- Hangs a short upright bar, which carries a microphone, under a horizontal rail. The microphone must keep its aim.
- Rail and bar are both 25.4 mm square with slots for M5 T-nuts, and share one centre line.
- The rail's underside is the datum. The bar's top is 10 below it and its lower end 88 below.
- The hanging parts weigh under 0.5 kg. Allow for a 50 N sideways knock by hand at the bar's lower end.
- Ten a year, used outdoors.

An angle fits the job: one leg goes under the rail and the other down the side of the bar. A knock of 50 N at 88 mm bends the corner with 4.4 N m. In a piece 22 wide, a 3 mm leg would survive at 133 MPa but spring visibly. At 6 mm the stress drops to 33 MPa and the stiffness rises eightfold, which is what keeps the microphone aimed.

The foot is 30 long, with its hole 18.7 from the heel: the 6 mm leg plus half the bar. That puts the screw on the common centre line. Foot and button head together take 8.75 of the 10 mm above the bar. The 60 mm leg has holes at 22 and 47, and two screws 25 apart stop the bar from swinging. It is sawn from 6061-T6 angle and drilled for M5.

The part in CadQuery (millimetres):

```python
"""Drop bracket. y = 0 is the rail's underside and +y points down; z runs along the rail."""

import cadquery as cq

CLEAR = {3: 3.4, 4: 4.5, 5: 5.5, 6: 6.6, 8: 9, 10: 11}
RAIL = 25.4
HALF = RAIL / 2
BRACKET_W = 22
DROP_LEG = 60
DROP_HOLES = (22, 47)
DROP_FOOT, DROP_T = 30, 6
DROP_SCREW = DROP_T + HALF


def angle_bar(wide, high, wall, length):
    """Stock angle along z, its heel on the axis."""
    return (
        cq.Workplane("XY")
        .polyline([(0, 0), (wide, 0), (wide, wall), (wall, wall), (wall, high), (0, high)])
        .close()
        .extrude(length / 2, both=True)
    )


screw_hole = (
    cq.Workplane("XZ")
    .center(DROP_SCREW, 0)
    .circle(CLEAR[5] / 2)
    .extrude(-DROP_T)
)
leg_holes = (
    cq.Workplane("YZ")
    .pushPoints([(y, 0) for y in DROP_HOLES])
    .circle(CLEAR[5] / 2)
    .extrude(DROP_T)
)

result = angle_bar(DROP_FOOT, DROP_LEG, DROP_T, BRACKET_W).cut(screw_hole).cut(leg_holes)
```
